A pressure washer's power cord needs a place to hang when the cart is moved.

- The part sits on the outside of the cart's steel handle, a tube 21.3 mm in diameter, 872 mm above the ground. Datum: the tube's outer side, with x outward and z up.
- It holds a hank of 9 mm cord, about 45 mm thick where it hangs, which mustn't slip off on steps.
- Cord: 50 N. Somebody will also pull down on the cord, which makes 200 N in all.
- It is wet most of the time, and hands and cord rub on it.
- The handle is painted after everything on it has been joined.
- One per cart, 100 carts a year.

A single bent rod does this. Mild steel S235 can be welded to the handle and is then powder-coated with it, so the joint is sealed as well.

The rod runs 56 mm outward and then turns up to z = 48. This leaves 52 mm between handle and upright for the 45 mm hank, and the upright keeps it from sliding off.

The pull of 200 N sets the diameter. At worst it acts 52 mm out, which makes 10.4 N m at the weld. A rod of 8 mm has 50 mm³, so the stress is 207 MPa, just below the yield of 235 MPa. A 7 mm rod would reach 309 MPa and start to yield. The cord alone makes 52 MPa.

The bend has a 14 mm radius on the centre line, gentle for both rod and cord.

The edge of the upper end is rounded to a radius of 2 mm before the hook is welded on, since a square edge can cut hands and chafe the cord's sheath.

The part in OpenSCAD (millimetres):

```openscad
// Cord hook.

$fn = 96;

HOOK_D = 8;
HOOK_BEND_R = 14;
HOOK_END_R = 2;
CORD_HOOK = [[0, 0, 0], [56, 0, 0], [56, 0, 48]];

eps = 0.01;

// Upright round bar with a rounded upper end.
module rounded_bar(d, h, r) {
    rotate_extrude()
        polygon(concat(
            [[0, 0], [d / 2, 0]],
            [for (a = [0 : 3.75 : 90]) [d / 2 - r + r * cos(a), h - r + r * sin(a)]],
            [[0, h]]
        ));
}

// Quarter bend from +x up to +z, around the origin.
module bend(d, r) {
    rotate([90, 0, 0])
        rotate([0, 0, -90])
            rotate_extrude(angle = 90)
                translate([r, 0])
                    circle(d = d);
}

module cord_hook() {
    corner = CORD_HOOK[1];
    top = CORD_HOOK[2][2];

    union() {
        translate(CORD_HOOK[0])
            rotate([0, 90, 0])
                cylinder(d = HOOK_D, h = corner[0] - HOOK_BEND_R + eps);

        translate(corner + [-HOOK_BEND_R, 0, HOOK_BEND_R])
            bend(HOOK_D, HOOK_BEND_R);

        // hands and cord rub on the upper end
        translate(corner + [0, 0, HOOK_BEND_R - eps])
            rounded_bar(HOOK_D, top - HOOK_BEND_R + eps, HOOK_END_R);
    }
}

cord_hook();
```
